- Closes the service opening of a box that holds a battery, a circuit board and a fan-cooled motor.
- Datum: centre of the opening, which is 250 mm wide and 122 mm high.
- M4 nuts are fixed in the wall behind, at ±135 mm across and ±46 mm up.
- The wall's face is free for 356 mm across and 180 mm up.
- The motor's warm air has to leave here, near the top. It enters elsewhere through 450 mm² of low holes.
- Users take the cover off to change the battery and may put it back upside down.
- Knees and feet knock it; nothing may catch on clothes.
- Dry workshop, 5 made a year.

A flat laser-cut plate is enough. At 290 × 140 mm it overlaps the opening by 20 mm at each end and 9 mm above and below, and takes in the four screws with 10 mm to spare at the ends.

The outlet should match the inlet: nine 8 mm holes give 9 × 50 = 450 mm². A single high row would end up low if the cover were turned over, so I cut a second row as its mirror image. The rows lie 49 mm above and below the middle, so every hole opens fully into the 122 mm window.

The sheet is 3.04 mm 5052-H32. It stands up to knocks and holds a 2.1 mm deep M4 countersink, which keeps the screw heads flush. Corners have a 6 mm radius, and the plate is tumbled to take off the sharp edges.

The model, in FreeCAD:

```python
"""Hatch cover. Lies on the wall at z = 0, its outer face up."""

import FreeCAD as App
import Part
from FreeCAD import Vector

SHEET = 3.04
CLEAR = {3: 3.2, 4: 4.8, 5: 5.5, 6: 6.6}
SINK = {4: 9.0, 5: 11.2, 6: 13.5}
COVER, COVER_R, COVER_SCREWS = (290, 140), 6, (270, 92)
VENT_D, VENT_PITCH, VENT_COUNT = 8, 20, 9
COVER_VENT_GAP = 98


def grid_of(length, width):
    return [(x * length / 2, y * width / 2) for x in (-1, 1) for y in (-1, 1)]


VENTS = [(k - (VENT_COUNT - 1) / 2) * VENT_PITCH for k in range(VENT_COUNT)]
COVER_VENTS = [(u, side * COVER_VENT_GAP / 2) for side in (-1, 1) for u in VENTS]
COVER_HOLES = grid_of(*COVER_SCREWS)


def cut_round(body, top, d, depth):
    return body.cut(Part.makeCylinder(d / 2, depth, top - Vector(0, 0, depth)))


def cut_sunk(body, top, size, depth):
    """A clearance hole with its 90 degree countersink."""
    body = cut_round(body, top, CLEAR[size], depth)
    r = SINK[size] / 2
    return body.cut(Part.makeCone(0, r, r, top - Vector(0, 0, r)))


length, width = COVER
cover = Part.makeBox(length, width, SHEET, Vector(-length / 2, -width / 2, 0))
cover = cover.makeFillet(COVER_R, [e for e in cover.Edges if e.BoundBox.ZLength > SHEET / 2])
for u, v in COVER_VENTS:
    cover = cut_round(cover, Vector(u, v, SHEET), VENT_D, SHEET)
for u, v in COVER_HOLES:
    cover = cut_sunk(cover, Vector(u, v, SHEET), 4, SHEET)

result = cover
Part.show(result)
```
